- Joins a clamp's horizontal shaft to the upright rod of a laboratory stand, the two crossing at 90 degrees.
- Upright: 11.1 mm, and also 12 or 12.7 mm. The fitting must come off sideways without stripping the rod.
- Clamp shafts: 6.35 and 7.94 mm. A shaft whose screw is loosened must not drop out.
- Each is locked separately by an M6 thumbscrew at 1 N m. The screw's flat tip is 4.7 mm across.
- Must hold 100 N pushed along the upright, and a 5 N load on the clamp up to 246 mm out from the upright's axis.
- Set by hand on wet benches; wiped with detergent and 70% ethanol.
- Needed: 90,000 a year, for a stand that schools buy on price.

Two bars must lock independently, so the part is two open hooks back to back, a quarter turn apart. The shaft's hook opens upward, and a loosened clamp stays in it.

Each hook has a 90 degree V, which gives every bar two lines of contact. An M6 screw at 1 N m presses with 1000 / (0.2 x 6) = 830 N. With contact forces of 2.4 times that and friction of 0.15, the boss holds about 300 N.

The screws stand 1 mm toward the hooks' backs, so that the flat tip gets behind a 6.35 mm shaft lying there.

I chose die-cast A380 aluminium, since zinc would creep under a tight screw. The Vs are broached to give full contact lines. The back is 4.8 mm thick with a 7 mm rib, and 6.7 mm of metal separates the V roots. I estimate 144 MPa there under 1000 N, against a yield of 160; that needs testing.

CAD program (build123d, mm):

```python
"""Boss head."""

from math import sqrt
from build123d import *

DRAFT = 1.5
ROD_D = 11.112
APEX, VEE_ROOT, VEE_BACK = ROD_D / sqrt(2), 2, 8.1
WALL, LIP, LIP_X, HOOK_DEPTH, GUSSET_T, STOCK = 4.8, 9, 1.5, 8.4, 3.8, 0.6
BARREL_D = 13
BARREL_IN = 15
BARREL_OUT = 25
NOSE_D = 10.5
NOSE_L = 1.5
SCREW_Y = -1  # the screw stands toward the hook's back, so that its flat tip gets behind a thin shaft lying there
BOSS_HOOK = dict(low=17, high=20, rib_at=(-4.5, 1.5), rib_r=20, rib_t=7)  # wall and rib sized to bear 1 N m on the screw
BOSS_MID = APEX + 2.5
BOSS_SCREW = (6, 40.5, 7, 7)


def seat(grow):
    """The room in a hook as cast, grown all round: the V lies at +x and the round back at -y."""
    apex, left = APEX + (grow - STOCK) * sqrt(2), -BARREL_IN - 0.5 - grow
    with BuildSketch() as room:
        Polygon((apex, 0), (apex - LIP, LIP), (left, LIP), (left, left - apex), align=None)
        fillet(room.vertices().sort_by(Axis.Y)[0], (apex - left - HOOK_DEPTH - grow) / sqrt(2))
    return room.sketch


def vee():
    """The V as broached, so that a rod bears on two full lines; its lower flank runs round a rod of 16."""
    with BuildSketch() as cut:
        Polygon((APEX, 0), (APEX - 10, 10), (APEX - 12, -VEE_BACK), (APEX - VEE_BACK, -VEE_BACK), align=None)
        fillet(cut.vertices().sort_by(Axis.X)[-2], VEE_BACK)
        fillet(cut.vertices().sort_by(Axis.X)[-1], VEE_ROOT)
    return cut.sketch


def barrel(start, end):
    """A round boss along x, with drafted ends and a stepped nose."""
    step = end - NOSE_L
    with BuildPart() as boss:
        with BuildSketch() as profile:
            Polygon((start, 0), (end, 0), (end, 3.5), (end - 0.1, NOSE_D / 2), (step, NOSE_D / 2), (step - 0.1, BARREL_D / 2), (start + 0.2, BARREL_D / 2), (start, 3.5), align=None)
            fillet(profile.vertices().filter_by_position(Axis.Y, 4, BARREL_D), 0.6)
        revolve(axis=Axis.X)
    return boss.part


def hook(low, high, rib_at, rib_r, rib_t):
    """An open seat round the z axis: a wall that rises toward the V, a rib behind it and the screw's barrel."""
    with BuildPart() as part:
        with BuildSketch() as plan:
            add(seat(WALL))
            add(seat(0), mode=Mode.SUBTRACT)
            with Locations((LIP_X, SCREW_Y)):
                Rectangle(BARREL_OUT, 2 * LIP, align=(Align.MAX, Align.MIN), mode=Mode.SUBTRACT)
            fillet(plan.vertices().sort_by_distance((APEX, 0, 0))[0], VEE_ROOT)
        extrude(amount=high / 2 + 2)
        draft(part.faces().filter_by(Axis.Z, reverse=True), Plane.XY, DRAFT)
        split(bisect_by=Plane((APEX, 0, high / 2), z_dir=((low - high) / 2, 0, APEX + BARREL_IN)), keep=Keep.BOTTOM)
        fillet(part.faces().sort_by(Axis.Z)[-1].edges(), 0.6)
        mirror(about=Plane.XY)
        with BuildPart() as rib:
            with Locations(rib_at):
                Cylinder(rib_r, rib_t)
            fillet(rib.edges().filter_by(GeomType.CIRCLE), 2)
            split(bisect_by=Plane.XZ.offset(1 - SCREW_Y))
            extrude(seat(1), rib_t, both=True, mode=Mode.SUBTRACT)
        fillet(part.edges(Select.NEW).filter_by(Plane.XY), 0.8)
        with Locations(Location((0, SCREW_Y, 0), 180)):
            add(barrel(BARREL_IN, BARREL_OUT))
    return part.part


def screw_hole(d):
    return Pos(0, SCREW_Y) * Rot(0, -90, 0) * Solid.make_cylinder(d / 2, BARREL_OUT)


HOOKS = [Plane((0, 0, 0), (0, 1, 0), (0, 0, -1)).location, Plane((0, 2 * BOSS_MID, 0), (0, -1, 0), (-1, 0, 0)).location]


def boss_half(drilled):
    with BuildPart() as half:
        add(hook(**BOSS_HOOK))
        with BuildPart():  # gusset from the lip to the other hook
            with BuildSketch(Plane.YZ.offset(2)):
                SlotOverall(2 * LIP - 0.5, GUSSET_T)
            extrude(amount=BOSS_MID)
            extrude(seat(1), GUSSET_T, both=True, mode=Mode.SUBTRACT)
        split(bisect_by=Plane.YZ.offset(BOSS_MID), keep=Keep.BOTTOM)
        if drilled:
            add(screw_hole(BOSS_SCREW[0]), mode=Mode.SUBTRACT)
            extrude(vee(), BOSS_HOOK["high"], both=True, mode=Mode.SUBTRACT)
    return half.part


drilled = True

with BuildPart() as boss:
    for place in HOOKS:
        add(place * boss_half(drilled))

result = boss.part
```
